This block carries the left end of the rover's drive axle and moves along a sloping tube to tighten the belt.

Datum: the axle's axis, at the face of the gearbox's bosses; "out" means to the left.
- Axle: 10 mm, fixed, ends 7.5 mm out. It must lift straight up for belt changes.
- Sloping tube: 16 mm square, rising forward at 25°. Its axis crosses the axle's line 18 mm out.
- Tension rod: M6, parallel to the tube, 21 mm above its axis, also 18 mm out. It pushes up the slope from behind.
- Deck stay: upright 10 mm square bar, 16 mm out, foot 13.6 mm above the axle, with a 3 mm cross pin, parallel to the axle, 5 mm higher.
- Gearbox screw boss: 28.6 mm straight below the axle, cored for a 4.8 mm tapping screw.

The gearbox reacts with 11 N·m at its peak, and the belt pulls this end back and down with 90 N. Outdoors, one a year.

The gearbox's torque is the main load: 11 / 0.0286 = 385 N at the boss. An ear 16 mm wide and 28 mm thick reaches down to it from the body, with a 5.5 mm hole for the screw. Where it meets the body, 385 × 14.8 / (28 × 16² / 6) gives about 5 MPa. I print the block in ASA on its inner face, so this force and the belt's pull lie in the layers.

The body is a 32 mm round, 34 mm long, with a 16.4 mm square passage for the sloping tube. The axle lies in a slot 10.2 mm wide and 8 mm deep, open at the top. It drops in from above, and the belt keeps it down. Between slot and tube 1.8 mm of plastic remains.

A cheek 25 mm thick holds the rest. Its 10.4 mm socket takes the stay, with a 3.2 mm cross hole for the pin. Its lug, 8 mm thick with a 6.6 mm hole, takes the tension rod behind the axle.

The model, in build123d:

```python
"""Far slider, on the rover's left.

The origin lies on the axle's axis in the rover's middle, 46 mm inside the brief's datum. X points forward, Y out and Z up.
"""

import math
from build123d import *

TUBE = 16
SOCKET = TUBE + 0.4  # slides on the tube
JOINT = 28
LEAD_IN = 0.6
M5_HOLE = 5.5
M6_HOLE = 6.6
AXLE_HOLE = 10.2
FRAME_Z, RAIL_Y = 205, 64
DIAGONAL, DIAGONAL_X = 25, 47  # the sloping tube's angle, and where it meets the frame
WHEEL_D = 165
AXLE_Z = WHEEL_D / 2
PITCH = 5
BELT_TEETH = 176
WHEEL_TEETH = 64
DRIVE_TEETH = 48
SLIDER_Y, SLIDER_BORE, KNOB_D, KNOB_L, CHEEK_T = 46, 8, 32, 34, 25
ROD_RISE = 21
SLIDER_LUG = 8
LUG_D = 14
LUG_AT = -19
STAY = 10
STAY_Y = 62
STAY_LENGTH = 89
STAY_BOSS = (16, 26)
STAY_PIN, STAY_PIN_Z = (3, 16), 5  # the spring pin through a stay's foot
SHIMS, SHIM_T = 2, 0.8  # washers on each stay; none to four level the deck once the belt is tight
TORQUE_SCREW = (-12, -26)
DECK_Z = 390
MIN, MAX = (Align.CENTER, Align.CENTER, Align.MIN), (Align.CENTER, Align.CENTER, Align.MAX)
X, Y, Z = Vector(1, 0, 0), Vector(0, 1, 0), Vector(0, 0, 1)


def rising(angle):
    """Unit vector in the side view."""
    return Vector(math.cos(math.radians(angle)), 0, math.sin(math.radians(angle)))


def facing(origin, way):
    """The plane at origin that looks along way, upright or level."""
    return Plane(origin, Z.cross(way) if abs(way.Z) < 0.99 else X, way)


def seat(origin, way):
    """The place of a screw, nut or washer whose own z points along way."""
    return Location(facing(Vector(origin), way))


def side_view(y):
    """The sketch plane across the rover at y; it looks to the right."""
    return Plane.XZ.offset(-y)


UP_DIAGONAL = rising(DIAGONAL)
OFF_DIAGONAL = rising(DIAGONAL + 90)
WHEEL_PITCH_R, DRIVE_PITCH_R = (teeth * PITCH / (2 * math.pi) for teeth in (WHEEL_TEETH, DRIVE_TEETH))
FREE_BELT = PITCH * (BELT_TEETH - (WHEEL_TEETH + DRIVE_TEETH) / 2)
CENTRES = (FREE_BELT + math.sqrt(FREE_BELT**2 - 8 * (WHEEL_PITCH_R - DRIVE_PITCH_R) ** 2)) / 4
FOOT_FROM_AXLE = Vector(DIAGONAL_X, 0, FRAME_Z - AXLE_Z)
SLIDER_T = math.sqrt(CENTRES**2 - FOOT_FROM_AXLE.dot(OFF_DIAGONAL) ** 2) - FOOT_FROM_AXLE.dot(UP_DIAGONAL)
DRIVE = Vector(DIAGONAL_X, 0, FRAME_Z) + UP_DIAGONAL * SLIDER_T
TORQUE_AT = UP_DIAGONAL * TORQUE_SCREW[0] + OFF_DIAGONAL * TORQUE_SCREW[1]
STAY_TOP = DECK_Z - SHIMS * SHIM_T
STAY_FLOOR = STAY_TOP - STAY_LENGTH - DRIVE.Z


def square(plane, size, radius=0):
    with BuildSketch(plane) as section:
        RectangleRounded(size, size, radius) if radius else Rectangle(size, size)
    return section.sketch


def socket(mouth, way, depth, size=SOCKET, both_ends=False):
    """The square room for a tube, with its lead-in."""
    extrude(square(facing(mouth, way), size), amount=depth, dir=way, mode=Mode.SUBTRACT)
    for start, inward in [(mouth, way), (mouth + way * depth, -way)][: 1 + both_ends]:
        loft([square(facing(start, inward), size + 2 * LEAD_IN), square(facing(start + inward * LEAD_IN, inward), size)], ruled=True, mode=Mode.SUBTRACT)


def bore(place, d, depth):
    """A flat-bottomed hole under a seat."""
    with Locations(place):
        Cylinder(d / 2, depth, align=MAX, mode=Mode.SUBTRACT)


def stay_pin_seat(side):
    return seat((0, side * (SLIDER_Y + CHEEK_T), STAY_FLOOR + STAY_PIN_Z), Y * side)


side = 1

inner, rail, top = side * SLIDER_Y, Y * side * RAIL_Y, ROD_RISE + LUG_D / 2
with BuildPart() as block:
    with Locations(seat(Y * inner, Y * side)):
        Cylinder(KNOB_D / 2, KNOB_L, align=MIN)
    fillet(block.edges().group_by(Axis.Y)[-1 if side > 0 else 0], 4)
    with BuildSketch(side_view(inner)) as cheek:  # the stay's socket and the rod's lug
        Rectangle(*STAY_BOSS, align=(Align.CENTER, Align.MIN))
        with Locations(Rot(0, 0, DIAGONAL)):
            Polygon((LUG_AT, top), (LUG_AT, SOCKET / 2 + 1), (0, SOCKET / 2 + 1), (0, JOINT / 2), (LUG_AT + SLIDER_LUG, JOINT / 2), (LUG_AT + SLIDER_LUG, top),
                align=None)
        fillet(cheek.vertices().filter_by(lambda v: v.X < LUG_AT or v.Y > STAY_BOSS[1] - 1), 2)
    extrude(amount=CHEEK_T, dir=Y * side)
    if side > 0:  # the ear for the gearbox's torque screw
        with BuildSketch(side_view(inner)):
            SlotCenterPoint((0.7 * TORQUE_AT.X, 0.7 * TORQUE_AT.Z), (TORQUE_AT.X, TORQUE_AT.Z), LUG_D + 2)
        extrude(amount=JOINT, dir=Y)
        bore(seat(TORQUE_AT + Y * inner, -Y), M5_HOLE, JOINT)
    socket(rail - UP_DIAGONAL * KNOB_D, UP_DIAGONAL, 2 * KNOB_D)
    socket(Vector(0, side * STAY_Y, STAY_BOSS[1]), -Z, STAY_BOSS[1] - STAY_FLOOR, STAY + SOCKET - TUBE)
    bore(stay_pin_seat(side), STAY_PIN[0] + 0.2, CHEEK_T)
    with BuildSketch(side_view(inner)):  # the axle drops in from above, and the belt pulls it home
        SlotCenterPoint((0, KNOB_D), (0, 0), AXLE_HOLE)
    extrude(amount=SLIDER_BORE, dir=Y * side, mode=Mode.SUBTRACT)
    bore(seat(rail + UP_DIAGONAL * LUG_AT + OFF_DIAGONAL * ROD_RISE, -UP_DIAGONAL), M6_HOLE, SLIDER_LUG)

result = block.part
```
